Two rails carry an equipment tray that sticks out behind a robot. Design one of them; the other is the same piece.

- It rests on two 20 mm square uprights, 80 mm apart between centres. Each has an M5 button screw in its top, and the rail slides over the heads from behind. A 3 mm key must then reach them from above.
- A cross batten is screwed to its rear end, 375 mm behind the front upright's centre, by one M5 screw 10 mm above the rail's underside.
- An M5 tie rod crosses it 14 mm ahead of the front upright's centre, 30 mm above the underside.
- A plywood deck hangs underneath, and winch plates bolt to its sides, 30 mm above the underside. Their places may shift.
- Load: half of 5 kg of equipment, and most of a 210 N cord pull, forward and up, about 180 mm behind the rear upright.
- Two a year.

The rail is a cantilever of nearly 300 mm, and its sides and underside need movable fixings. Slotted profile answers both. I stand a 20 x 40 mm section on edge: it is as wide as the uprights, and several times stiffer than a 20 x 20 bar, because most of its metal lies far from the middle.

It is sawn to 400 mm in 6063-T6, so it runs 25 mm past the front upright's centre and leaves room for the tie rod's 5.5 mm hole.

- The lower slot slides over the screw heads, whose tightening draws its lips down on the uprights.
- Two 4.2 mm holes run down through the full height, 25 and 105 mm from the front end, for the 3 mm key.
- The lower core hole is tapped M5 at the rear for the batten.
- The upper side slots lie 30 mm above the underside, where the winch plates bolt on.

CAD program (build123d, mm):

```python
"""Tray rail. z runs to the rear from its front end, and y up from the middle of its height, so the underside lies on y = -20."""

from collections import namedtuple
from build123d import *

Z = Vector(0, 0, 1)
UPWARD = (Align.CENTER, Align.CENTER, Align.MIN)
CLEAR = {3: 3.4, 4: 4.5, 5: 5.5, 6: 6.6, 8: 9}  # clearance holes
G18, UNF_10 = 9.73, 4.83  # major diameters of the pipe thread G1/8 and of 10-32 UNF
PITCH = {3: 0.5, 4: 0.7, 5: 0.8, 6: 1, 8: 1.25, G18: 0.907, UNF_10: 0.794}
LEAD_IN, REAMED_LEAD_IN = 0.4, 8  # chamfer of shafts and seats; reamed holes have it from this size up
SINK = 1
Series = namedtuple("Series", "size opening lip room web core thread corner")
SERIES_20 = Series(size=20, opening=6.2, lip=1.5, room=12, web=1, core=7.8, thread=5, corner=1)
SERIES_30 = Series(size=30, opening=8.2, lip=2, room=17, web=1.3, core=11.4, thread=8, corner=2)
BAR = SERIES_20.size
POST_VOID, POST_VOID_PITCH = 3.6, 23.4  # hollows in the corners of series 30
END_THREAD = {5: 13, 8: 20}  # depth of the tapped ends
KEY_WAY = 4.2  # a key reaches through the bar to a screw head under its lips
BOX_L = 490
END_X = (BAR / 2, BOX_L - BAR / 2)
TRAY_X = 375
TRAY_L = 400
TRAY_H = 2 * BAR
LEG_X = 400
STAY_X = 386
Bore = namedtuple("Bore", "at along d depth finish drilled", defaults=[None, None])


def core_size(thread):
    return {8: 6.8, G18: 8.8}.get(thread, round(thread - PITCH[thread], 1))


def tapped_ends(length, d=5, ends=(0, 1), y=0):
    return [Bore((0, y, end * length), (0, 0, 1 - 2 * end), d, END_THREAD[d], "tap") for end in ends]


TRAY_RAIL_HOLES = [
    *(Bore((0, TRAY_H / 2, x - TRAY_X), (0, -1, 0), KEY_WAY, TRAY_H) for x in (LEG_X, END_X[1])),
    Bore((-BAR / 2, BAR / 2, STAY_X - TRAY_X), (1, 0, 0), CLEAR[5], BAR),
    *tapped_ends(TRAY_L, ends=[1], y=-BAR / 2),
]


def at(point, z=Z, x=None):
    """A place, by its origin and the directions of its z and x."""
    return Location(Plane(origin=point, x_dir=x, z_dir=z))


def drill(holes):
    for hole in holes:
        with Locations(at(hole.at, hole.along)):
            Cylinder(hole.d / 2, hole.depth, align=UPWARD, mode=Mode.SUBTRACT)
            if hole.finish == "ream" and hole.d >= REAMED_LEAD_IN:
                Cone(hole.d / 2 + LEAD_IN, hole.d / 2, LEAD_IN, align=UPWARD, mode=Mode.SUBTRACT)
            if hole.finish == "sink":
                Cone(hole.d / 2 + SINK, hole.d / 2, SINK, align=UPWARD, mode=Mode.SUBTRACT)
        if hole.drilled:
            blind_hole(core_size(hole.d), hole.drilled, hole.at, hole.along)


def blind_hole(d, depth, point, along):
    """It ends in the drill's point."""
    peg(d, depth, point, along, Mode.SUBTRACT)
    with Locations(at(Vector(point) + Vector(along) * depth, along)):
        Cone(d / 2, 0, 0.3 * d, align=UPWARD, mode=Mode.SUBTRACT)


def circles(d, points, mode=Mode.SUBTRACT):
    with Locations(*points):
        Circle(d / 2, mode=mode)


def peg(d, length, point=(0, 0, 0), along=Z, mode=Mode.ADD):
    """A cylinder that starts at the point."""
    with Locations(at(point, along)):
        Cylinder(d / 2, length, align=UPWARD, mode=mode)


def profile_section(series, cells=1):
    """Slotted profile: one square cell, or two above each other with a hollow between them."""
    half, core = series.size / 2, series.core / 2
    flank = [(series.opening / 2, half), (series.opening / 2, half - series.lip), (series.room / 2, half - series.lip), (series.room / 2, series.room / 2 + series.web), (core - series.web, core)]
    slot = [(-u, v) for u, v in flank] + flank[::-1]
    with BuildSketch() as section:
        RectangleRounded(series.size, cells * series.size, series.corner)
        for y, turns in [(0, (0, 90, 180, 270))] if cells == 1 else [(half, (0, 90, 270)), (-half, (90, 180, 270))]:
            with Locations(*(Location((0, y), turn) for turn in turns)):
                Polygon(*slot, align=None, mode=Mode.SUBTRACT)
            circles(core_size(series.thread), [(0, y)])
        if cells == 2:
            wide, narrow = half - series.lip, core - series.web
            waist = [(narrow, core - half), (wide, wide + series.web - half), (wide, half - wide - series.web), (narrow, half - core)]
            Polygon(*waist, *((-u, -v) for u, v in waist), align=None, mode=Mode.SUBTRACT)
        if series is SERIES_30:
            with GridLocations(POST_VOID_PITCH, POST_VOID_PITCH, 2, 2):
                RectangleRounded(POST_VOID, POST_VOID, 0.6, mode=Mode.SUBTRACT)
    return section.sketch


series = SERIES_20
length = TRAY_L
holes = TRAY_RAIL_HOLES
cells = 2

with BuildPart() as bar:
    extrude(profile_section(series, cells), amount=length, dir=Z)
    drill(holes)

result = bar.part
```
